This is the lower of two flat decks that carry a six-rotor drone; the other lies 35 mm above. Datum: aircraft centre, x left, y aft.

- Arm sockets between the decks: four M4 each, 25 mm along the arm by 37 across, centred 84 mm out at 0° and 180°, and 151 mm out at 60°, 120°, 240° and 300°. Each arm lifts 76 N, up to 800 mm out.
- M4 spacers: (±9, 139.5), (±9, −123.5), (±99, ±52), (±22, ±213).
- Legs, on stiff cross-beams below, M4: (±57, ±96), (±88, ±96).
- Payload, M4: (±37.5, ±37.5), 295 N in all.
- Circuit board above: 4.2 mm press-in standoffs at (±37, ±57). Its live fuse blades reach down to the deck at x = ±28.5, as far as y = ±31.4.
- Payload lead: grommet for a 16 mm hole at (−40, −74).

The hull leaves ±110 by ±248 mm, with corners cut 168 mm out at 35° from x. We need 100 a year.

I check the thickness against an arm's moment. At a corner socket it is 76 N × 649 mm = 49 N m, which the two decks take as a couple. With their mid-planes 37 mm apart, that is 1.3 kN in the plane of each. Shared by four M4 screws in 2 mm sheet, it bears at 333/(4 × 2) = 42 MPa, which 6061-T6 takes easily.

The outline is 450 × 214 mm and tapers to 64 mm at both ends, so it clears the hull's cut corners. Screws get 4.5 mm clearance holes.

The live fuse blades would all but touch a solid deck. I open a 67 × 80 mm window with cut corners under them, whose edge stays 3.7 mm from the nearest blade. Four 32 × 42 mm windows and one near each end take out weight between the screw patterns.

All of it is flat, so a laser cuts outline, holes and windows in one go without tooling. The plate is then anodised.

CAD program (build123d, mm):

```python
"""Lower plate."""

from build123d import *

ARM_Z = 500  # all arm centre lines
AZIMUTHS = (0, 60, 120, 180, 240, 300)
SIDE_FOLD_R, CORNER_FOLD_R = 237, 304  # centre to the split of a fold joint
CLEAR = {3: 3.4, 4: 4.5}  # clearance holes
PLATE_T = 2
PLATE = [(32, -225), (107, -128), (107, 128), (32, 225)]  # half of the outline
PLATE_R = 8
STUB_L = 150
SOCKET_WAIST = 17
SOCKET_HOLES = [(SOCKET_WAIST + x, y) for x in (-12.5, 12.5) for y in (-18.5, 18.5)]
PACK = (90, 242, 74)
PACK_Y = 8
STOP_PLAY = 1.5
STOP_HOLES = [(-9, 9), (9, 9)]
STOP_Y = PACK[1] / 2 + STOP_PLAY
SPACERS = [*((x, PACK_Y + s * (STOP_Y + y)) for x, y in STOP_HOLES for s in (-1, 1)),
           *((sx * x, sy * y) for x, y in ((99, 52), (22, 213)) for sx in (-1, 1) for sy in (-1, 1))]
PAYLOAD_PITCH = 75
PAYLOAD_HOLES = [(x, y) for x in (-PAYLOAD_PITCH / 2, PAYLOAD_PITCH / 2) for y in (-PAYLOAD_PITCH / 2, PAYLOAD_PITCH / 2)]
STANDOFF_D = 4.2
END_WINDOW = [(38, 150), (42, 165), (20, 200)]
FUSE_WINDOW = [(25.5, -40), (33.5, -32), (33.5, 32), (25.5, 40)]  # half of the lower plate's window, whose edge keeps 3.7 from the fuses' live blades
PDB_HOLES = [(x, y) for x in (-37, 37) for y in (-57, 57)]
PAYLOAD_SOCKET = (-40, -74)
DECK_GROMMET = (16, 12, 19, 2)
ROOT_COLLAR = 20
STRUT_Y = 96
LEG_SCREWS_X = (57, 88)


def is_side(azimuth):
    return azimuth % 180 == 0


def fold_r(azimuth):
    return SIDE_FOLD_R if is_side(azimuth) else CORNER_FOLD_R


def stub_r(azimuth):
    return fold_r(azimuth) - ROOT_COLLAR - STUB_L


def on_arm(azimuth, r, roll=0):
    return Location((0, 0, ARM_Z), (0, 0, azimuth)) * Location((r, 0, 0), (roll, 0, 0))


SOCKET_SCREWS = [tuple((on_arm(a, stub_r(a)) * Pos(x, y)).position)[:2] for a in AZIMUTHS for x, y in SOCKET_HOLES]
LEG_SCREWS = [(s * x, y) for s in (1, -1) for y in (-STRUT_Y, STRUT_Y) for x in LEG_SCREWS_X]


def outline(points, radius=0):
    """A polygon; radius rounds all its corners, and a third number in a point rounds that one."""
    area = sum(a[0] * b[1] - a[1] * b[0] for a, b in zip(points, [*points[1:], points[0]]))
    with BuildSketch() as sketch:
        Polygon(*[p[:2] for p in points[:: 1 if area > 0 else -1]], align=None)
        for x, y, *own in points:
            if r := own[0] if own else radius:
                fillet(sketch.vertices().sort_by_distance((x, y, 0))[0], r)
    return sketch.sketch


def both_sides(half):
    return [*half, *((-x, *rest) for x, *rest in half[::-1] if x)]


end_window, fuse_window = outline(both_sides(END_WINDOW), 6), outline(both_sides(FUSE_WINDOW), 4)
with BuildPart() as plate:
    with BuildSketch():
        add(outline(both_sides(PLATE), PLATE_R))
        with Locations(*SOCKET_SCREWS, *SPACERS, *PAYLOAD_HOLES, *LEG_SCREWS):
            Circle(CLEAR[4] / 2, mode=Mode.SUBTRACT)
        with Locations(*PDB_HOLES):
            Circle(STANDOFF_D / 2, mode=Mode.SUBTRACT)
        with Locations(PAYLOAD_SOCKET):
            Circle(DECK_GROMMET[0] / 2, mode=Mode.SUBTRACT)
        add(fuse_window, mode=Mode.SUBTRACT)
        with GridLocations(146, 106, 2, 2):
            RectangleRounded(32, 42, 8, mode=Mode.SUBTRACT)
        with PolarLocations(0, 2):
            add(end_window, mode=Mode.SUBTRACT)
    extrude(amount=PLATE_T)

result = plate.part
```
